Please design the coloured accent on the left side of a toy robot's belly. Its colour changes with the season while the belly stays white. Measure x from the robot's centre plane, height from the floor, and depth forward from the seam of the trunk's halves. At height 224 the belly is flat at depth 30 out to x = 19.5, then slants to depth 16 at x = 39.9. At height 211 it is flat at depth 26 out to x = 17.2, and slants to depth 15 at x = 33.5. These corners are eased over 5 mm each way. Beyond that its flank runs back to the seam with 2° of draft, to x = 40.5 and x = 34. The chest's lower edge passes above, from (21, 221) to (43.3, 226) at the seam, and rises forward by 2° of draft. Stay outside x = 12 and above height 211. The belly wall is 1.6 mm and may be pierced; nothing may reach more than 1 mm behind it. Children will pick at the edges. We need 120,000 a year.

A separate piece keeps the colour's edge sharp and lets the season's colour be sprayed without masking the belly. I mould it in ABS and spray it, leaving the back bare for cement.

The plate follows the belly's slant and wraps round onto the flank, ending 11 mm ahead of the seam. It stands 1.1 mm proud, with 0.06 mm left under it for cement, so there is little for a fingernail to lift. Its upper edge runs close below the chest's edge and nearly parallel to it, which makes the gap look intended. Corners have a radius of 0.5 to 0.6 mm and the edges 1.5° of draft.

One 2.4 mm peg at x = 25, height 216.8 places the plate. It points straight forward and back, along the mould's pull, and reaches 2.6 mm below the belly's surface. The wrap round the flank stops the plate's outer end from swinging up. Swinging down, that end would move clear of the flank, so it is pushed up until the flank stops it, and held there while the cement sets.

The peg's root ends parallel to the belly, halfway through the plate's thickness, because the plate slants by 39° there. If it ended square to the pull, its upper inner side would stop up to 0.5 mm short of the plate, an undercut that the mould can't release, and its lower outer side would break through the painted face by 0.1 mm.

The model, in FreeCAD:

```python
"""Left rib accent. X runs out from the robot's centre plane, Y up from the floor and Z forward from the trunk's seam."""

import math
import FreeCAD as App
import Part
from FreeCAD import Vector


def lean(degrees):
    return math.tan(math.radians(degrees))


DRAFT = 2  # shells
SHUT_OFF = 3  # edges of windows, notches and open ends, where cavity and core shut on each other
BELLY = [(246, -41.5, 41.5, 33, 20, 24, 14, 0), (224, -40.5, 40.5, 30, 19.5, 20, 14, 4), (211, -34, 34, 26, 18, 16, 11, 2), (207.5, -32.5, 32.5, 25, 17.5, 14, 10, 1),
         (204.5, -35, 35, 26.5, 21, 14, 9, 1), (197, -35, 35, 26.5, 21, 14, 9, 0)]
RIB_ACCENT = [(19.5, 215), (23.5, 220.8), (43, 225.2), (43, 213), (26, 212.3)]
RIB_PEGS = [(25, 216.8)]
PEG_D = 2.4


def mitres(outline):
    """For each corner, its shift when all edges move inward by 1."""
    p = [Vector(q[0], q[1], 0) for q in outline]
    hand = math.copysign(1, sum(a.cross(b).z for a, b in zip(p, p[1:] + p[:1])))
    n = [Vector(0, 0, hand).cross((b - a).normalize()) for a, b in zip(p, p[1:] + p[:1])]
    return [(a + b) * (1 / (1 + a.dot(b))) for a, b in zip(n[-1:] + n[:-1], n)]


def shrunk(outline, by):
    return [(p[0] + m.x * by, p[1] + m.y * by) for p, m in zip(outline, mitres(outline))]


def contour(outline, r, z, by=0):
    """The convex outline at height z with its corners rounded by r, moved inward."""
    p = [Vector(x, y, z) for x, y in shrunk(outline, by)]
    radius = max(r - by, 0.2)
    ends = []
    for k in range(len(p)):
        a = (p[k - 1] - p[k]).normalize()
        b = (p[(k + 1) % len(p)] - p[k]).normalize()
        half = math.acos(a.dot(b)) / 2
        middle = p[k] + (a + b).normalize() * (radius * (1 / math.sin(half) - 1))
        ends.append((p[k] + a * (radius / math.tan(half)), middle, p[k] + b * (radius / math.tan(half))))
    edges = []
    for corner, following in zip(ends, ends[1:] + ends[:1]):
        edges.append(Part.Arc(*corner).toShape())
        edges.append(Part.makeLine(corner[2], following[0]))
    return Part.Wire(edges)


def slab(outline, z0, z1, r, draft):
    """A drafted extrusion: the outline holds at z0 and narrows toward z1."""
    return Part.makeLoft([contour(outline, r, z0), contour(outline, r, z1, abs(z1 - z0) * lean(draft))], True, True)


def peg(at, z0, z1, d=PEG_D):
    """A plain peg whose tip, at z1 below z0, has a lead-in."""
    tip = Part.makeCone(d / 2 - 0.3, d / 2, 0.3, Vector(at[0], at[1], z1))
    return tip.fuse(Part.makeCylinder(d / 2, z0 - z1 - 0.3, Vector(at[0], at[1], z1 + 0.3)))


def eased(points, eases):
    """A polyline with eased corners, as the control points of straight and curved stretches."""
    cuts, out = [], []
    for i in range(len(points) - 1):
        run = points[i + 1] - points[i]
        a, b = (min(eases[k] / run.Length, 0.42) for k in (i, i + 1))
        cuts.append([points[i] + run * a, points[i + 1] - run * b])
    for i, cut in enumerate(cuts):
        if eases[i]:
            out.append([cuts[i - 1][1], points[i], cut[0]])
        out.append(cut)
    return out


def inward(rings, wall):
    """The rings of a cage moved inward by the wall."""
    count = len(rings[0])
    middle = sum((p for ring in rings for p in ring), Vector()) * (1 / (len(rings) * count))
    quads = {(i, j): (rings[i][j], rings[i][j + 1], rings[i + 1][j + 1], rings[i + 1][j])
             for i in range(len(rings) - 1) for j in range(count - 1)}
    area = {key: (c - a).cross(d - b) for key, (a, b, c, d) in quads.items()}
    hand = math.copysign(1, sum(area[key].dot(middle - quads[key][0]) for key in quads))
    out = []
    for i, ring in enumerate(rings):
        planes = []
        if i in (0, len(rings) - 1):
            n = sum((a.cross(b) for a, b in zip(ring, ring[1:] + ring[:1])), Vector()).normalize()
            planes = [(n * math.copysign(1, n.dot(middle - ring[0])), wall, 1e8)]
        out.append([])
        for j, p in enumerate(ring):
            near = [Vector(area[key]).normalize() * hand for key in ((i - 1, j - 1), (i - 1, j), (i, j - 1), (i, j)) if key in area]
            terms = planes + [(n, wall, 40 if abs(n.z) < 0.1 else 1) for n in near]
            terms += [(Vector(*e), 0, 0.03) for e in ((1, 0, 0), (0, 1, 0), (0, 0, 1))]
            a, b, c = (sum((n * (w * n[k]) for n, _, w in terms), Vector()) for k in range(3))
            goal = sum((n * (w * d) for n, d, w in terms), Vector())
            rim = j in (0, count - 1)
            if rim:  # the rim stays in the parting plane
                a, b, c, goal = Vector(a.x, a.y, 0), Vector(b.x, b.y, 0), Vector(0, 0, 1), Vector(goal.x, goal.y, 0)
            shift = Vector(goal.dot(b.cross(c)), a.dot(goal.cross(c)), a.dot(b.cross(goal))) * (1 / a.dot(b.cross(c)))
            moved = p + shift
            if not rim:
                for n, d, _ in planes:
                    moved = moved + n * (d - n.dot(shift))
            out[-1].append(moved)
    return out


def bezier_edge(points):
    if len(points) == 2:
        return Part.makeLine(points[0], points[1])
    curve = Part.BezierCurve()
    curve.setPoles(points)
    return curve.toShape()


def bezier_face(net):
    surface = Part.BezierSurface()
    surface.increase(len(net) - 1, len(net[0]) - 1)
    for i, line in enumerate(net):
        for j, point in enumerate(line):
            surface.setPole(i + 1, j + 1, point)
    return surface.toShape()


def flat_face(stretches):
    return Part.Face(Part.Wire([bezier_edge(s) for s in stretches]))


def cage(rings, across, along, wall=0):
    """A solid lofted through rings of corner points, flat at both ends, its edges eased across and along. The rings start and end in the parting plane."""
    if wall:
        rings = inward(rings, wall)
    sections, faces = [eased(ring, across) for ring in rings], []
    for stretch in zip(*sections):
        for net in zip(*(eased(column, along) for column in zip(*stretch))):
            a, b, c, d = net[0][0], net[0][-1], net[-1][-1], net[-1][0]
            flat = len(net) == len(net[0]) == 2 and abs((b - a).cross(d - a).normalize().dot(c - a)) < 1e-8
            faces.append(Part.Face(Part.makePolygon([a, b, c, d, a])) if flat else bezier_face(net))
    first, last = rings[0], rings[-1]
    faces.append(flat_face(sections[0] + [[first[-1], first[0]]]))
    faces.append(flat_face(sections[-1] + [[last[-1], last[0]]]))
    faces.append(flat_face(eased([r[0] for r in rings], along) + [[last[0], last[-1]]]
                           + eased([r[-1] for r in rings[::-1]], along[::-1]) + [[first[-1], first[0]]]))
    skin = Part.makeCompound(faces)
    skin.sewShape()
    return Part.makeSolid(skin.Shells[0])


def limb(rows, wall=0, ease=1.5):
    """One half of a faceted link, through its rows. With wall: the room inside it."""
    ends = [(Vector(r[1], r[0], 0), Vector(r[2], r[0], 0)) for r in rows]
    outline = [e[0] for e in ends] + [e[1] for e in reversed(ends)]
    leans = [m * lean(DRAFT) for m in mitres(outline)]
    rings = []
    for k, (row, (front, rear)) in enumerate(zip(rows, ends)):
        deep, bevel, drop = row[3], row[5], row[6]
        way = (rear - front).normalize()
        halves = [[p + m * h + way * u + Vector(0, 0, h) for u, h in ((0, 0), (0, deep - drop), (inset, deep))]
                  for p, m, inset in ((front, leans[k], bevel), (rear, leans[-1 - k], -bevel))]
        rings.append(halves[0] + halves[1][::-1])
    return cage(rings, [0, ease, ease, ease, ease, 0], [r[7] for r in rows], wall)


def depth(skin, at):
    """How far from the parting plane a skin lies at a place."""
    line = Part.makeLine(Vector(at[0], at[1], 1), Vector(at[0], at[1], 100))
    return max(v.Z for v in skin.common(line).Vertexes)


def inlay(skin, outline, base, proud, r, pegs, draft=1.5):
    """A trim plate that lies on a skin, with pegs. The core under it stands out round it."""
    plate = slab(outline, base, 45, r, draft).common(skin(-proud))
    plate = plate.cut(slab(shrunk(outline, -1), base, 45, r, SHUT_OFF).common(skin(-0.06)))
    for at in pegs:  # their roots end parallel to the skin, inside the plate
        plate = plate.fuse(peg(at, 45, depth(skin(0), at) - 2.6).common(skin(-proud / 2)))
    return plate.removeSplitter()


def belly_skin(wall=0):
    return limb(BELLY, wall, ease=5)


def rib_accent():
    return inlay(belly_skin, RIB_ACCENT, 11, 1.1, 0.8, RIB_PEGS)


result = rib_accent()
Part.show(result)
```
